Inside a small quadcopter, loose wires must be kept away from a battery that slides in from the tail, and the fixed battery plug must be held for it. Heights are from the floor and x from mid-body toward the tail: the battery's upper half stands from z=29 to 36.6, is 26 mm wide and starts at x=-18.5, with a nose 11 mm wide and 7 mm high, centred on z=29, reaching x=-24, and beside it screw lugs 17.7 mm across whose screw heads end at z=31.4; the plug, also centred on z=29, has a waist 7 mm wide and 5 mm high at x=-26.6, whose lower half sits in a matching notch in the lower shell. The part stands on the lower shell at z=29 under a circuit board with its underside at z=39.5, whose connectors hang to z=37.95; 1.4x5 mm screws pass up through the 1 mm board at (-8,±10) into the shell above, another screw's head hangs to z=37.5 at (-16.5,0), and the tail opening begins at x=34. We build 60,000 a year for dry use.

Only 1.35 mm separates the battery's top from the connectors above, and that sets the roof. I give the battery 0.25 mm of clearance and the roof 0.9 mm, so its top is at z = 37.75 and 0.2 mm remains. ABS moulds well at this wall, and the open underside lets the core draw straight out.

- **Guiding:** the cover follows the battery's section along its whole way, and its mouth flares so that the pack's front can't catch.
- **Plug:** a notch in the front wall locates the plug's waist, with sloped lead-ins.
- **Fixing:** two bosses rise to the board. Screw heads sit at z = 38.3 under 1.2 mm of plastic, so a 5 mm screw holds cover and board together and still enters the shell by 2.8 mm.
- **Clearance:** a round hole in the roof makes room for the other screw's head.

CAD program (CadQuery, mm):

```python
"""Bay cover."""

import math
import cadquery as cq

SEAM = 29  # height at which the shells meet
DRAFT = 1.0
UP = 1
HULL = [(-39.5, 6, 36.5, 26.5, 6), (-38, 8.8, 38.8, 26, 8.8), (-34, 10.8, 41.4, 25, 10.6), (-27, 13, 44, 21.5, 12.7), (-18, 15.4, 45.8, 16.9, 15.3),
        (-8, 16.6, 46.7, 16.9, 15.3), (4, 17.3, 46.9, 16.9, 15.3), (16, 17.5, 46.1, 16.9, 15.3), (26, 17.1, 44.6, 16.9, 15.3), (35, 15.3, 41.8, 16.9, 15.3),
        (39, 12, 39.4, 18.5, 11.6), (41, 8.8, 37, 21.5, 8.4), (42, 5.5, 34.5, 24.5, 5.5)]
CLEAR_D = 1.6
WELL_D = 3.1
FIT = 0.1  # between mouldings that locate each other
BOARD_Z, BOARD_T = 39.5, 1.0
COVER_HOLES = [(-8, -10), (-8, 10)]
VIDEO_Z = 38.7
VIDEO_HOLES = [(-27, 0), (-16.5, 0)]
PACK_FRONT = -18.5
PACK_W = 26
PACK_BOTTOM = 19
PACK_TOP = 36.6
PACK_CORNER = 2.7
PACK_LEAD = 1.0
PACK_NOSE_H = 7
BAY_GAP, TAIL_X, TAIL_RAKE = 0.25, 34, 3
COVER_END, COVER_NOSE_W, COVER_SEAT, COVER_WALL = 33, 18.6, 38.3, 0.9
SOCKET_H = 5
PLUG_X, PLUG_L, PLUG_WAIST = -26.6, 4.6, 7
KEEL_Z = 13.7
BOARD_TOP = BOARD_Z + BOARD_T
BAY_TOP = PACK_TOP + BAY_GAP


def tan(degrees):
    return math.tan(math.radians(degrees))


def beyond(plane):
    """A block on the side of the plane that its normal points to, larger than the part."""
    return cq.Workplane(plane).rect(200, 200).extrude(200)


def post(d, z0, z1, draft=DRAFT):
    """A round boss that is d across at z0, and grows by its draft toward z1."""
    corners = [(0, z0), (d / 2, z0), (d / 2 + abs(z1 - z0) * tan(draft), z1), (0, z1)]
    return cq.Workplane("XZ").polyline(corners).close().revolve(360, (0, 0, 0), (0, 1, 0))


def rib(length, width, z0, z1, draft=DRAFT):
    """A rib that is length by width at z0, and grows by its draft toward z1."""
    more = 2 * abs(z1 - z0) * tan(draft)
    return (
        cq.Workplane("XY", origin=(0, 0, z0))
        .rect(length, width)
        .workplane(offset=z1 - z0)
        .rect(length + more, width + more)
        .loft(ruled=True)
    )


def tail_opening(gap=0.0):
    """The opening in the shells' tail, which starts at TAIL_X at the seam; a negative gap starts it further forward, to trim the cover's end."""
    top, bottom, behind = BAY_TOP - gap, KEEL_Z - 1, HULL[-1][0] + 2
    rake = [(TAIL_X + gap + abs(z - SEAM) * tan(TAIL_RAKE), z) for z in (top, SEAM, bottom)]
    return (
        cq.Workplane("XZ")
        .polyline([(behind, bottom), (behind, top)] + rake)
        .close()
        .extrude(HULL[7][1], both=True)
    )


def pack_loft(side, stations):
    """The battery case's section on one side of the seam, and a little past it, through stations of x and growth."""
    sections = []
    for x, more in stations:
        edge, width = (PACK_TOP if side == UP else PACK_BOTTOM) + side * more, PACK_W / 2 + more
        flank = [(width + 2 * tan(DRAFT), SEAM - 2 * side), (width - abs(edge - SEAM) * tan(DRAFT), edge)]
        outline = flank + [(-y, z) for y, z in flank[::-1]]
        section = (
            cq.Sketch()
            .polygon(outline + outline[:1])
            .vertices(">Y" if side == UP else "<Y")
            .fillet(PACK_CORNER + more)
        )
        sections.append(section.moved(cq.Location(cq.Vector(0, 0, x))))
    return cq.Workplane("YZ").placeSketch(*sections).loft(ruled=True)


def pack_prism(side, x0, x1, more=0.0, lead=PACK_LEAD):
    """That section, grown by more, from a chamfered front at x0 to x1."""
    prism = pack_loft(side, [(x0 - 0.3, more - lead - 0.2), (x0 + 1.5 * lead, more), (x1, more)])
    front = cq.Plane(origin=(x0, 0, SEAM), xDir=(0, 1, 0), normal=(1, 0, -side * tan(DRAFT)))
    return prism.intersect(beyond(front))


def plug_notch(side):
    """Half of the seat for the battery plug's waist, with a lead-in."""
    return (
        rib(PLUG_L, PLUG_WAIST + FIT, SEAM + side * (SOCKET_H + FIT) / 2, SEAM - side)
        .union(rib(PLUG_L, PLUG_WAIST, SEAM + side * 0.8, SEAM - side, 30))
        .translate((PLUG_X, 0, 0))
    )


def pack_nose(side, x0, x1, width, height):
    return rib(x1 - x0, width, SEAM + side * height / 2, SEAM - side).translate(((x0 + x1) / 2, 0, 0))


def cover_nose(more=0.0):
    return pack_nose(UP, PLUG_X + COVER_WALL / 2 - more, PACK_FRONT + 2, COVER_NOSE_W + 2 * more, PACK_NOSE_H + 2 * (BAY_GAP + more))


def cover_end():
    return tail_opening(COVER_END - TAIL_X)


def make_bay_cover():
    """Roof and sides of the battery bay: it guides the pack all the way in, keeps the wires out of its way, and holds the battery plug."""
    cover = (
        pack_prism(UP, PACK_FRONT - BAY_GAP - COVER_WALL, TAIL_X, BAY_GAP + COVER_WALL, PACK_LEAD + 0.4)
        .union(cover_nose(COVER_WALL))
        .intersect(beyond(cq.Plane(origin=(0, 0, SEAM))))
    )
    for x, y in COVER_HOLES:
        cover = cover.union(post(WELL_D + 2 * COVER_WALL, BOARD_Z, PACK_TOP - 1).translate((x, y, 0)))
    cover = (
        cover.cut(pack_prism(UP, PACK_FRONT - BAY_GAP, TAIL_X + 1, BAY_GAP))
        .cut(cover_nose())
        .cut(plug_notch(UP))
        .cut(cover_end())
        .cut(pack_loft(UP, [(COVER_END - 0.7, BAY_GAP - 0.1), (TAIL_X, BAY_GAP + 0.6)]))  # a flared mouth
    )
    for x, y in COVER_HOLES:
        cover = cover.cut(post(WELL_D, COVER_SEAT, PACK_TOP - 1).translate((x, y, 0)))
        cover = cover.cut(post(CLEAR_D, COVER_SEAT - 1, BOARD_TOP, 0).translate((x, y, 0)))
    x, y = VIDEO_HOLES[1]
    return cover.cut(post(WELL_D, PACK_TOP - 1, VIDEO_Z, 0).translate((x, y, 0)))  # room for a screw's head


result = make_bay_cover()
```
